This middle part of a small servo's case carries the motor and sets the gear centres. In mm, with z from the floor and x from the middle, it joins covers at z 4.1 and 15.4 by four 1.8 screws on 34.8 x 14.8, passes a 41 x 20.5 cut-out, and holds: at x -6.85 a 17 motor, face at z 13.3, with a 4 nose and two M1.6 screws 11 apart, and above it a 1.99 pin from z 18.5, inside a turning cap of 6.3 bore; at x 1.4 a 4 bush, z 13.75 to 15.25, under a 14.73 wheel, z 15.3 to 16.3, that meets the motor's pinion; at x 11.4 a bearing of 6 bore from z 16.8, under 187 N, and below z 13.8 a 9.6 square potentiometer with a 2.8 shaft. Centre distances may err by 0.04; a board lies at z 4.7, a lead leaves at z 4.1, and 50,000 a year work dry.

The lower seats of all the gear axes belong in one piece, so one mould makes it, in PA6-GF30. Ground inserts form the seats and can be tuned to the 0.04 mm.

The walls are 1.3 mm and the deck 1.2 mm. A hood 5.8 mm across covers the motor pinion, clears the turning cap by 0.25 mm, and carries the pin in a boss. It is open toward the wheel, and its room tapers by 3 degrees so that the mould can shut off in that window.

The bearing slides onto a 5.99 mm post, hollow for the potentiometer's shaft. With 187 N at 1.25 mm above its foot, the ring less its flat sees about 187 x 1.25 / 17 = 14 MPa. Gussets lead the load to the walls, and a flat on the post clears the wheel by about 0.2 mm.

Under the deck, ribs with crush beads clock the potentiometer, two bosses take its clamp, and ledges hold the board down.

The model, in build123d:

```python
"""Middle case."""

from math import radians, tan
from build123d import *

LENGTH, WIDTH, CORNER_R = 40.0, 20.0, 0.6  # at the upper seam
LOWER_SEAM, UPPER_SEAM = 4.1, 15.4
DRAFT = 0.5
SEAM_BREAK = 0.1
OUTPUT_X = 11.4
LAST_CENTRES, FIRST_CENTRES = 10.0, 8.25
CENTRE_X = OUTPUT_X - LAST_CENTRES
MOTOR_X = CENTRE_X - FIRST_CENTRES  # the end pin stands over the motor
COVER_WALL = 1.2
CASE_WALL = 1.3
RIB = 1.0
INSIDE_R, FLOOR_R, LEAD_IN = 0.4, 0.3, 0.3
REGISTER_PLAY, MOULD_PLAY, RUNNING_GAP = 0.05, 0.1, 0.2
DECK_TOP, DECK_UNDER = 15.0, 13.8
GUSSET_PITCH, GUSSET_W, GUSSET_FOOT, GUSSET_TOP = 3.0, 1.2, 16.0, 16.5
UPPER_LIP, UPPER_LIP_TOP = 0.8, 16.3
CRUSH_R, CRUSH, CRUSH_LEAD = 0.3, 0.05, 0.4  # crush ribs: radius, what they give, and their tapered end
LIP_RIB_PITCH, LIP_CRUSH = (24.0, 8.0), 0.03  # along the sides and the ends of the upper lip
LOWER_LIP, LOWER_LIP_H = 0.6, 0.7
SCREW_PITCH = (34.8, 14.8)
SCREW_CLEAR = 2.1
SCREW_PILOT = 1.5
HEAD_BORE = 3.6
COVER_POST_R, CASE_POST_R, BOTTOM_POST_R = 1.8, 1.9, 2.6
PIN_PRESS = 0.02
BUSH_PRESS = 0.03
PIN_PLAY, POST_PLAY, NOSE_PLAY = 0.01, 0.01, 0.02  # on the diameter: the bushes on the pins, the lower bearing, the motor
GEAR_1_Z = 15.3
GEAR_2_Z = 16.9
OUTPUT_Z = 16.8
HAT_DEPTH = 3.4
THRUST_GAP = 0.05
PIN_BORE = 2.0
PIN_BREAK = 0.1
PIN_D = PIN_BORE - PIN_PLAY
END_PIN_Z = 18.5
PIN_BOSS_D, PIN_BOSS_TOP = 3.7, GEAR_2_Z + HAT_DEPTH - 2 * THRUST_GAP
DECK_BUSH_D, DECK_BUSH_L, DECK_BOSS_D, BUSH_PROUD, BUSH_SHOULDER = 4.0, 1.5, 6.0, 0.1, 0.25
DECK_BUSH_TOP = GEAR_1_Z - THRUST_GAP
DECK_BUSH_Z = DECK_BUSH_TOP - DECK_BUSH_L
HOOD_D, HOOD_CEILING, HOOD_TOP, HOOD_WINDOW, SHUT_OFF = 5.8, 17.7, 18.55, 0.7, 3.0
BEARING = (6.0, 10.0, 2.5)
LOWER_BEARING_Z = OUTPUT_Z
RING_SHOULDER = 0.45
POST_FLAT = 2.45
POST_TOP = LOWER_BEARING_Z + BEARING[2] - 0.1
MOTOR_FACE = 13.3
MOTOR_NOSE = (4.0, 1.2)
MOTOR_SCREW_PITCH = 11.0
MOTOR_SCREW_CLEAR = 1.8
MOTOR_SEAT_W = 3.6
POT_SIDE = 9.6
POT_H = 4.0
POT_COLLAR = (4.0, 0.9)
POT_BORE = 3.2
POT_RIB_H, POT_RIB_PITCH, POT_Z = 2.0, 7.0, DECK_UNDER - POT_H
PAD_T = 1.0
PAD_SQUEEZE = 0.2
CLAMP_PITCH = 13.2
CLAMP_BOSS_D = 3.4
CLAMP_TIE = 2.0
CLAMP_PILOT_TOP = 14.0
CLAMP_SEAT = POT_Z - PAD_T + PAD_SQUEEZE
BOARD_X = (-1.5, 17.6)
BOARD_T = 0.8
BOARD_Z = 4.7
LEDGE_X, LEDGE_Y = (1.2, 13.9), 7.8
NOTCH = (5.8, 3.0)
GROMMET_FLANGE = (7.6, 4.9)
GROMMET_R = 1.45
GROMMET_FLANGE_T, GROMMET_GROOVE = 0.8, 0.8  # the outer flange lies flush, so that the body passes a cut-out of 41 x 20.5
UP = (Align.CENTER, Align.CENTER, Align.MIN)


def above(z):
    return Plane.XY.offset(z)


def below(z):
    return Plane((0, 0, z), x_dir=(1, 0, 0), z_dir=(0, 0, -1))


def lean(height, angle=DRAFT):
    return height * tan(radians(angle))


FLARE = round(lean(UPPER_SEAM - LOWER_SEAM), 2)  # the middle case is this much wider a side at its foot
GROMMET_X = LENGTH / 2 + FLARE - GROMMET_FLANGE_T - GROMMET_GROOVE  # the inner face of the wall that holds it


def prism(sketch, start, end, angle=DRAFT):
    """The sketch from height start to height end, its sides drawn in on the way."""
    neutral, solids = above(start) if end > start else below(start), []
    for face in sketch.faces():
        with BuildPart() as solid:
            extrude(face.moved(Location((0, 0, start))), amount=abs(end - start), dir=neutral.z_dir)
            draft(solid.faces().filter_by(lambda f: abs(f.normal_at().Z) < 0.5), neutral, angle)
        solids += solid.solids()
    return Part(solids)


def peg(d, start, end, x=0.0, y=0.0, angle=DRAFT):
    """A round boss or core pin, d across at height start, that narrows toward height end."""
    with BuildPart() as solid:
        with Locations((above(start) if end > start else below(start)).location):
            with Locations((x, y if end > start else -y)):
                Cone(d / 2, d / 2 - lean(abs(end - start), angle), abs(end - start), align=UP)
    return solid.part


def turned(profile, x=0.0, y=0.0):
    """The solid of a (radius, height) outline about an upright axis."""
    with BuildPart() as solid:
        with BuildSketch(Plane.XZ.offset(-y)):
            with Locations((x, 0)):
                Polygon(*profile, align=None)
        revolve(axis=Axis((x, y, 0), (0, 0, 1)))
    return solid.part


def socket(d, mouth, floor, x=0.0, y=0.0, lead=LEAD_IN):
    """A plain hole with a lead-in at its mouth."""
    way = 1 if floor > mouth else -1
    return turned([(0, mouth), (d / 2 + lead, mouth), (d / 2, mouth + way * lead), (d / 2, floor), (0, floor)], x, y)


def crush_rib(root, end, x, y):
    """A bead on a wall, tapered at the end that its mate meets first."""
    full = end - CRUSH_LEAD if end > root else end + CRUSH_LEAD
    return turned([(0, root), (CRUSH_R, root), (CRUSH_R, full), (CRUSH_R / 3, end), (0, end)], x, y)


SCREWS = [(i * SCREW_PITCH[0] / 2, j * SCREW_PITCH[1] / 2) for i in (-1, 1) for j in (-1, 1)]
MOTOR_SCREWS = [(MOTOR_X, j * MOTOR_SCREW_PITCH / 2) for j in (-1, 1)]
CLAMP_SCREWS = [(OUTPUT_X, j * CLAMP_PITCH / 2) for j in (-1, 1)]


def outline(grow=0.0):
    with BuildSketch() as plan:
        RectangleRounded(LENGTH + 2 * grow, WIDTH + 2 * grow, CORNER_R + grow)
    return plan.sketch


def room(wall, post_r, corner_r=INSIDE_R):
    """The plan inside the walls, with a screw post in each corner."""
    with BuildSketch() as plan:
        Rectangle(LENGTH - 2 * wall, WIDTH - 2 * wall)
        with GridLocations(SCREW_PITCH[0] + WIDTH - 2 * post_r, SCREW_PITCH[1] + WIDTH - 2 * post_r, 2, 2):
            RectangleRounded(WIDTH, WIDTH, post_r, mode=Mode.SUBTRACT)
        fillet(plan.vertices().filter_by(lambda v: abs(v.X) > LENGTH / 2 - wall - 0.01 or abs(v.Y) > WIDTH / 2 - wall - 0.01), corner_r)
    return plan.sketch


def basin(plan, rim, floor):
    """A moulded room from its rim to its floor, rounded where the floor meets the walls."""
    with BuildPart() as hollow:
        add(prism(plan, rim, floor))
        fillet(hollow.edges().group_by(Axis.Z)[-1 if floor > rim else 0], FLOOR_R)
    return hollow.part


def cable_wall(end):
    """The end wall is thicker between its screw posts, from the lower seam to that height."""
    with BuildSketch() as plan:
        with Locations((GROMMET_X, 0)):
            Rectangle(GROMMET_GROOVE, SCREW_PITCH[1] - HEAD_BORE, align=(Align.MIN, Align.CENTER))
    return prism(plan.sketch, LOWER_SEAM, end, -DRAFT)


def cable_notch():
    """Half of it lies on each side of the lower seam, with a rebate for the grommet's outer flange."""
    with BuildPart() as notch:
        with BuildSketch(Plane.YZ.offset(GROMMET_X - GROMMET_FLANGE_T)):
            with Locations((0, LOWER_SEAM)):
                RectangleRounded(*NOTCH, GROMMET_R)
        extrude(amount=LENGTH)
        with BuildSketch(Plane.YZ.offset(GROMMET_X + GROMMET_GROOVE)):
            with Locations((0, LOWER_SEAM)):
                RectangleRounded(*(side + 2 * MOULD_PLAY for side in GROMMET_FLANGE), GROMMET_R + MOULD_PLAY)
        extrude(amount=LENGTH)
    return notch.part


def motor_room():
    """The room under the deck, with the rebate for the bottom cover's lip."""
    with BuildPart() as hollow:
        add(basin(room(CASE_WALL - FLARE, CASE_POST_R), LOWER_SEAM, DECK_UNDER))
        add(prism(lower_lip(MOULD_PLAY), LOWER_SEAM, LOWER_SEAM + LOWER_LIP_H + RUNNING_GAP))
    return hollow.part


def lower_lip(play=0.0):
    """The lip runs along both sides and the motor end, between the screw posts."""
    wall = CASE_WALL - FLARE
    run_x, run_y = (pitch - 2 * (BOTTOM_POST_R + INSIDE_R - play) for pitch in SCREW_PITCH)
    with BuildSketch() as plan:
        with GridLocations(0, WIDTH - 2 * wall + LOWER_LIP, 1, 2):
            Rectangle(run_x, LOWER_LIP + 2 * play)
        with Locations((-LENGTH / 2 + wall - LOWER_LIP / 2, 0)):
            Rectangle(LOWER_LIP + 2 * play, run_y)
    return plan.sketch


def ledges(places, width=RIB):
    with BuildSketch() as plan:
        with Locations([(x, side * (LEDGE_Y + WIDTH / 2 - CASE_WALL + 0.4) / 2) for x in places for side in (-1, 1)]):
            Rectangle(width, WIDTH / 2 - CASE_WALL + 0.4 - LEDGE_Y)
    return plan.sketch


def lip_ribs():
    """Eight crush ribs on the upper lip centre the top cover without play."""
    x, y = (side / 2 - COVER_WALL + LIP_CRUSH - CRUSH_R for side in (LENGTH, WIDTH))
    places = [(i * a, j * b) for a, b in ((LIP_RIB_PITCH[0] / 2, y), (x, LIP_RIB_PITCH[1] / 2)) for i in (-1, 1) for j in (-1, 1)]
    return [crush_rib(UPPER_SEAM, UPPER_LIP_TOP - RUNNING_GAP, *at) for at in places]


def hood():
    """It covers the motor pinion, is open toward gear 1, and carries the end pin."""
    top = PIN_BOSS_TOP
    with BuildPart() as solid:
        add(peg(HOOD_D, DECK_TOP, HOOD_TOP, MOTOR_X, angle=2 * DRAFT))
        with BuildSketch(Plane.XZ):
            Polygon((MOTOR_X + HOOD_WINDOW, DECK_TOP), (MOTOR_X + HOOD_D, DECK_TOP), (MOTOR_X + HOOD_D, top), (MOTOR_X + HOOD_WINDOW - lean(top - DECK_TOP, SHUT_OFF), top), align=None)
        extrude(amount=HOOD_D, both=True, mode=Mode.SUBTRACT)
        add(peg(PIN_BOSS_D, HOOD_CEILING, top, MOTOR_X))
    return solid.part


def pinion_room():
    """The motor's nose is centred in the deck; above it the room tapers, so that the mould shuts in the hood's window."""
    r = (MOTOR_NOSE[0] + NOSE_PLAY) / 2
    return turned([(0, MOTOR_FACE), (r + LEAD_IN, MOTOR_FACE), (r, MOTOR_FACE + LEAD_IN), (r, DECK_TOP), (r - lean(HOOD_CEILING - DECK_TOP, SHUT_OFF), HOOD_CEILING), (0, HOOD_CEILING)], MOTOR_X)


def output_boss():
    """The lower bearing slides onto its post. Gussets lead the load to the walls, and a flat lets gear 1 pass."""
    r, span, flat = (BEARING[0] - POST_PLAY) / 2, WIDTH - 2 * COVER_WALL - UPPER_LIP, OUTPUT_X - POST_FLAT
    with BuildPart() as boss:
        with BuildSketch(mode=Mode.PRIVATE) as gussets:
            with Locations((OUTPUT_X, 0)):
                with GridLocations(GUSSET_PITCH, 0, 2, 1):
                    Rectangle(GUSSET_W, span)
                Rectangle((LENGTH - UPPER_LIP) / 2 - COVER_WALL - OUTPUT_X, GUSSET_W, align=(Align.MIN, Align.CENTER))
        add(prism(gussets.sketch, DECK_TOP, LOWER_BEARING_Z))
        add(turned([(0, DECK_TOP), (WIDTH / 2, DECK_TOP), (WIDTH / 2 - RIB, GUSSET_FOOT), (BEARING[1] / 2, GUSSET_TOP), (0, GUSSET_TOP)], OUTPUT_X), mode=Mode.INTERSECT)
        add(peg(2 * (r + RING_SHOULDER), DECK_TOP, LOWER_BEARING_Z, OUTPUT_X))
        add(turned([(0, LOWER_BEARING_Z), (r, LOWER_BEARING_Z), (r, POST_TOP - LEAD_IN), (r - LEAD_IN, POST_TOP), (0, POST_TOP)], OUTPUT_X))
        with BuildSketch(Plane.XZ):
            Polygon((CENTRE_X, DECK_TOP), (flat, DECK_TOP), (flat + lean(POST_TOP - DECK_TOP), POST_TOP), (CENTRE_X, POST_TOP), align=None)
        extrude(amount=WIDTH / 2, both=True, mode=Mode.SUBTRACT)
    return boss.part


def pot_pocket():
    """Two ribs, from wall to wall, clock the potentiometer by four crush ribs; two bosses carry its clamp."""
    span, bead = WIDTH - CASE_WALL, POT_SIDE / 2 - CRUSH + CRUSH_R
    with BuildSketch() as ribs:
        with Locations((OUTPUT_X, 0)), GridLocations(POT_SIDE + RIB + 2 * MOULD_PLAY, 0, 2, 1):
            Rectangle(RIB, span)
    with BuildSketch() as bosses:
        with Locations((OUTPUT_X, 0)):
            Rectangle(CLAMP_TIE, span)
            Rectangle(CLAMP_TIE, CLAMP_PITCH, mode=Mode.SUBTRACT)
        with Locations(CLAMP_SCREWS):
            Circle(CLAMP_BOSS_D / 2)
    beads = [crush_rib(DECK_UNDER, DECK_UNDER - POT_RIB_H, OUTPUT_X + i * bead, j * POT_RIB_PITCH / 2) for i in (-1, 1) for j in (-1, 1)]
    return [prism(ribs.sketch, DECK_UNDER, DECK_UNDER - POT_RIB_H), prism(bosses.sketch, DECK_UNDER, CLAMP_SEAT), *beads]


lip_wall, lip_post = COVER_WALL + REGISTER_PLAY, COVER_POST_R + REGISTER_PLAY
bush_mouth = DECK_BUSH_TOP - BUSH_PROUD
with BuildPart() as case:
    add(prism(outline(FLARE), LOWER_SEAM, UPPER_SEAM))
    chamfer(case.edges().group_by(Axis.Z)[0] + case.edges().group_by(Axis.Z)[-1], SEAM_BREAK)
    # deck and the lip that locates the top cover
    add(prism(room(lip_wall, lip_post), UPPER_SEAM, UPPER_LIP_TOP, 4 * DRAFT))
    chamfer(case.edges().group_by(Axis.Z)[-1], RUNNING_GAP)
    add(lip_ribs())
    add(basin(room(lip_wall + UPPER_LIP, lip_post + UPPER_LIP), UPPER_LIP_TOP, DECK_TOP), mode=Mode.SUBTRACT)
    add(hood())
    add(output_boss())
    add(peg(DECK_BOSS_D, DECK_TOP, bush_mouth, CENTRE_X))
    add(motor_room(), mode=Mode.SUBTRACT)
    add(cable_wall(DECK_UNDER))
    # under the deck: the motor's seat, the potentiometer's pocket, the board's ledges and stops
    with BuildSketch(mode=Mode.PRIVATE) as seat:
        with Locations((MOTOR_X, 0)):
            Circle(HOOD_D / 2 + LEAD_IN)
            SlotCenterToCenter(MOTOR_SCREW_PITCH, MOTOR_SEAT_W, rotation=90)
        with Locations((CENTRE_X, 0)):
            Circle(DECK_BOSS_D / 2)
    add(prism(seat.sketch, DECK_UNDER, MOTOR_FACE))
    for feature in pot_pocket():
        add(feature)
    add(prism(ledges(LEDGE_X), DECK_UNDER, BOARD_Z + BOARD_T + RUNNING_GAP))
    add(prism(ledges([BOARD_X[0] - RIB / 2 - MOULD_PLAY]), DECK_UNDER, LOWER_SEAM + LOWER_LIP_H + RUNNING_GAP))
    # holes
    add(pinion_room(), mode=Mode.SUBTRACT)
    add(socket(DECK_BUSH_D - BUSH_PRESS, bush_mouth, DECK_BUSH_Z, CENTRE_X, lead=PIN_BREAK), mode=Mode.SUBTRACT)
    add(peg(DECK_BUSH_D - 2 * BUSH_SHOULDER, DECK_UNDER, MOTOR_FACE, CENTRE_X), mode=Mode.SUBTRACT)
    add(socket(PIN_D - PIN_PRESS, PIN_BOSS_TOP, END_PIN_Z, MOTOR_X, lead=PIN_BREAK), mode=Mode.SUBTRACT)
    add(socket(POT_COLLAR[0] + 2 * REGISTER_PLAY, DECK_UNDER, DECK_UNDER + POT_COLLAR[1] + RUNNING_GAP, OUTPUT_X), mode=Mode.SUBTRACT)
    add(peg(POT_BORE, DECK_UNDER, POST_TOP, OUTPUT_X), mode=Mode.SUBTRACT)
    for x, y in CLAMP_SCREWS:
        add(socket(SCREW_PILOT, CLAMP_SEAT, CLAMP_PILOT_TOP, x, y, lead=RUNNING_GAP), mode=Mode.SUBTRACT)
    with Locations([(x, y, MOTOR_FACE) for x, y in MOTOR_SCREWS]):
        Cylinder(MOTOR_SCREW_CLEAR / 2, DECK_TOP - MOTOR_FACE, align=UP, mode=Mode.SUBTRACT)
    for x, y in SCREWS:
        add(peg(SCREW_CLEAR + 2 * FLARE, LOWER_SEAM, UPPER_SEAM, x, y), mode=Mode.SUBTRACT)
    add(cable_notch(), mode=Mode.SUBTRACT)

result = case.part
```
